- Carries a drone's flight controller and two radio modules on soft dampers, away from rotor vibration.
- Datum: the shelf's centre; x across, y fore and aft, in mm.
- Below: four gel dampers with M3 threads on 88 x 68. Each has 0.6 N/mm upright and 0.2 N/mm across.
- Above: the controller board on spacers, with M3 screws on a 48 square. Modules at x = ±46, each with two M3 screws 46 apart along y and a foot 26 x 54.
- Boards, modules and fasteners together weigh about 60 g.
- Rotors turn at 45 to 70 Hz; the loaded shelf must swing below 30 Hz in every direction.
- It is lowered through an octagonal opening, 164 across flats.
- Dry, inside a sealed hull.
- Number: 150 a year.

Here some mass helps. Four dampers give 2.4 N/mm upright, so staying under 30 Hz takes at least 68 g on them. A 2 mm aluminium plate of 124 x 80 mm weighs about 46 g. With 60 g of equipment and 38 g of brass bars it swings at about 20.5 Hz upright and 12 Hz across.

The bars are there for the tilting fore and aft, where the plate alone would miss the 30 Hz. The dampers stand 34 mm from the middle and resist with 2.8 N m per radian. Without bars the loaded shelf has an inertia of about 45 kg mm² about x, so it would rock at about 40 Hz, close to the rotors' 45 Hz. A brass bar of 70 x 8 x 4 mm, 19 g, therefore lies on top along both the front and the rear edge, bonded at y = ±36. The two raise the inertia to about 94 kg mm² and bring the rocking down to about 27 Hz. Tilting sideways, 4.6 N m per radian on about 170 kg mm² gives about 26 Hz; turning flat, 2.5 N m per radian on about 260 kg mm² gives about 16 Hz.

The length of 124 mm carries the outer modules' feet to x = ±59. Its corners, rounded to 12 mm, clear the hull's opening by about 15 mm. A 34 mm square window is cut under the controller.

A flat laser-cut blank suits this. Four 3.4 mm holes pass the screws into the dampers. The eight equipment screws need threads, and 2 mm of sheet holds only four turns of M3. Clinched nuts are pressed in from below instead, before the bars are bonded on. Their 4.25 mm holes are drilled in a jig, with a tolerance of +0.08 and -0, because a clinched nut holds only in a close, clean hole. At 4.2 mm they would be slightly too tight: the shank of a usual M3 nut measures up to 4.22 mm.

The part in build123d (millimetres):

```python
"""Shelf."""

from build123d import *

CLEAR = {2: 2.4, 3: 3.4, 4: 4.5}
CLINCH_D = 4.25  # +0.08, -0, for M3 self-clinching nuts
PILLARS = (88, 68)
SHELF_W, SHELF_L, SHELF_T, SHELF_WINDOW = 124, 80, 2, 34
BAR_L, BAR_W, BAR_H, BAR_Y = 70, 8, 4, 36
MODULE_X, MODULE_SCREWS = 46, 46
FLIGHT_SCREWS = 48
UP = (Align.CENTER, Align.CENTER, Align.MIN)
DOWN = (Align.CENTER, Align.CENTER, Align.MAX)


def corners(size, x=0, y=0):
    """The four corners of a rectangle about (x, y)."""
    return [(x + a * size[0] / 2, y + b * size[1] / 2) for b in (-1, 1) for a in (-1, 1)]


def drill(places, d, depth):
    with Locations(*places):
        Cylinder(d / 2, depth, align=DOWN, mode=Mode.SUBTRACT)


SHELF_NUTS = corners((FLIGHT_SCREWS, FLIGHT_SCREWS)) + corners((2 * MODULE_X, MODULE_SCREWS))

with BuildPart() as shelf:
    with BuildSketch():
        RectangleRounded(SHELF_W, SHELF_L, 12)
        RectangleRounded(SHELF_WINDOW, SHELF_WINDOW, 5, mode=Mode.SUBTRACT)
    extrude(amount=SHELF_T)
    drill([(x, y, SHELF_T) for x, y in corners(PILLARS)], CLEAR[3], SHELF_T)
    drill([(x, y, SHELF_T) for x, y in SHELF_NUTS], CLINCH_D, SHELF_T)

    # Brass bars that slow the rocking fore and aft; bonded on, but drawn in one with the aluminium plate
    with Locations((0, -BAR_Y, SHELF_T), (0, BAR_Y, SHELF_T)):
        Box(BAR_L, BAR_W, BAR_H, align=UP)

result = shelf.part
```
